- Takes power from three SPA V-belts to the countershaft of a mixer's drive.
- The driving pulley has a 118 mm datum diameter and turns at 600 rpm. The countershaft should turn at 280 to 290 rpm.
- Datum: the countershaft's outer end. The shaft is 30 mm in diameter. Its 8 x 7 mm key is 56 mm long, centred 31 mm from the end, and stands 3 mm out of the shaft.
- The belts run 26, 41 and 56 mm from the datum.
- A moving arm passes 71 mm from the datum. A cover limits the diameter to 290 mm.
- Torque: 157 Nm in work, 280 Nm in a sudden jam.
- The pulley must not creep along the shaft.
- Dust and some grease; 1,200 a year.

The speed sets the size: 600 × 118 / 250 = 283 rpm, so the datum diameter is 250 mm and the outside is 255.6 mm. Three 38 degree grooves at 15 mm pitch fill a 50 mm rim.

Cut from solid, most of the metal would become chips, so I sand cast it in grey iron. An 8 mm web joins hub and rim at the middle of the rim's width. The mould parts in that web, and draft and 5 mm fillets run both ways from it. Rim faces, grooves, bore and the projecting end of the hub are turned.

The hub is 66 mm long, which covers the whole key and stays 5 mm clear of the arm. In a jam the key's side carries 280 / 0.015 = 18.7 kN on 48 x 3 mm, or 130 MPa. An M8 set screw over the key, 8 mm from the hub's end, stops creep. The keyway is broached.

CAD program (CadQuery, mm):

```python
"""Driven pulley.

z = 0 is the face toward the moving arm; the datum, the countershaft's outer end, is at z = 66.
"""

from math import radians, tan
import cadquery as cq

STOCK = 3
CAST_FILLET = 5
COUNTER_D = 30
LARGE_R = 125
PULLEY_W = 50
PULLEY_L = 66
HUB_D = 53
PULLEY_RIM = 106
PULLEY_WEB = 8
SET_SCREW_AT = 8
GROOVES = (10, 25, 40)
BELT_TOP = 2.8
GROOVE_DEPTH = 14
LARGE_VEE = 38
COUNTER_KEY = (8, 7, 4, 56)


def mirrored(*half):
    """A symmetric outline from its right half."""
    return [*half, *((-a, b) for a, b in reversed(half) if a)]


def turned(*profile):
    return cq.Workplane("XZ").polyline(profile).close().revolve(360, (0, 0, 0), (0, 1, 0))


def key_top(key, d):
    return d / 2 + key[1] - key[2]


def keyway(key, d):
    """How far a hub's keyway reaches from the axis, its width and its corner radius."""
    return key_top(key, d) + 0.4, key[0] + 0.05, 0.6


def keyway_cut(key, d, length):
    reach, width, corner = keyway(key, d)
    return (
        cq.Workplane("XY")
        .box(reach, width, length, centered=(False, True, False))
        .edges("|Z and >X")
        .fillet(corner)
    )


def vee(depth, angle):
    """The section of an SPA belt or its groove about the datum line, where it is 11 wide."""
    return mirrored(*((5.5 + h * tan(radians(angle / 2)), h) for h in (BELT_TOP - depth, BELT_TOP)))


def pulley_casting():
    """Hub, web and rim."""
    middle, hub, rim = PULLEY_W / 2, HUB_D / 2 + STOCK, LARGE_R + BELT_TOP
    sides = (0, middle - PULLEY_WEB / 2, 0), (PULLEY_L, middle + PULLEY_WEB / 2, PULLEY_W)
    low, high = (
        [(0, end), (hub, end), (hub + 1.5, web), (PULLEY_RIM - 1, web), (PULLEY_RIM, face), (rim, face)]
        for end, web, face in sides
    )
    # the four circles where the web meets the hub and the rim
    web_corners = cq.selectors.BoxSelector((-1, -1, middle - PULLEY_WEB), (1, 1, middle + PULLEY_WEB))
    return turned(*low, *reversed(high)).edges(web_corners).fillet(CAST_FILLET)


pulley = pulley_casting()

# the long end of the hub, turned to size
pulley = pulley.cut(
    cq.Workplane("XY", origin=(0, 0, PULLEY_W)).circle(HUB_D).circle(HUB_D / 2).extrude(PULLEY_L)
)

for z in GROOVES:
    pulley = pulley.cut(turned(*((LARGE_R + h, z + w) for w, h in vee(GROOVE_DEPTH, LARGE_VEE))))

# a keyed bore with an M8 hole for a set screw over the key
pulley = pulley.cut(cq.Workplane("XY").circle(COUNTER_D / 2).extrude(PULLEY_L))
pulley = pulley.cut(keyway_cut(COUNTER_KEY, COUNTER_D, PULLEY_L))
pulley = pulley.cut(
    cq.Workplane("YZ", origin=(COUNTER_D / 2, 0, PULLEY_L - SET_SCREW_AT)).circle(4).extrude(HUB_D / 2)
)

result = pulley
```
